A removable rod hoop stops the mattress at the foot of an adjustable bed, and two sockets on the bed's end tube hold it upright. The tube is 30 mm high; its inner face and its mid-height are the datums. Each end of the hoop is a 6 mm rod with 0.08 mm of paint, standing upright 24 mm from that face and reaching down to 18 mm below mid-height. Above its socket the rod bends outward over the tube and rests on it, so the socket need not carry its weight. The mattress pushes each upright with 50 N at 108 mm above mid-height. The rod must lift out by hand but not lean. The bed needs two sockets, or 8000 a year, welded on before coating.

To stop a rod from leaning, it has to be held at two heights. A strip of S235 flat bar, 16 x 3 mm, bent to a U gives two level legs, and one drilling pass through both after bending keeps the holes in line.

The U is 19 mm high, so its two ends meet the tube's inner face within its 30 mm height and are welded there. The legs' centres are 16 mm apart. The push's moment of about 5.6 Nm therefore puts 350 N into each leg, or 12 MPa beside the hole.

The holes are 6.6 mm: paint on rod and bore takes about 0.3 mm, and the rest lets the rod slide out by hand. The inside bend radius of 6.5 mm is over twice the thickness, which is gentle on the strip.

CAD program (CadQuery, mm):

```python
"""Retainer lug. A U of flat bar; the holes in its two legs hold the retainer upright.

x = 0 is the outer face of the 20 mm wide tube, so its inner face is at x = -20; z = 0 is its mid-height."""

import cadquery as cq

TUBE_W = 20
ROD_HOLE = 6.6
RETAINER_PIN = -44 - 18j
STRAP_W, STRAP_T, STRAP_R, STRAP_BEND = 16, 3, 8, -48 - 3j

bend_x, bend_z = STRAP_BEND.real, STRAP_BEND.imag
outer_r = STRAP_R + STRAP_T / 2
inner_r = STRAP_R - STRAP_T / 2

result = (
    cq.Workplane("XZ")
    .moveTo(-TUBE_W, bend_z + outer_r)
    .lineTo(bend_x, bend_z + outer_r)
    .threePointArc((bend_x - outer_r, bend_z), (bend_x, bend_z - outer_r))
    .lineTo(-TUBE_W, bend_z - outer_r)
    .lineTo(-TUBE_W, bend_z - inner_r)
    .lineTo(bend_x, bend_z - inner_r)
    .threePointArc((bend_x - inner_r, bend_z), (bend_x, bend_z + inner_r))
    .lineTo(-TUBE_W, bend_z + inner_r)
    .close()
    .extrude(STRAP_W / 2, both=True)
    .faces(">Z")
    .workplane(origin=(RETAINER_PIN.real, 0, 0))
    .hole(ROD_HOLE)
)
```
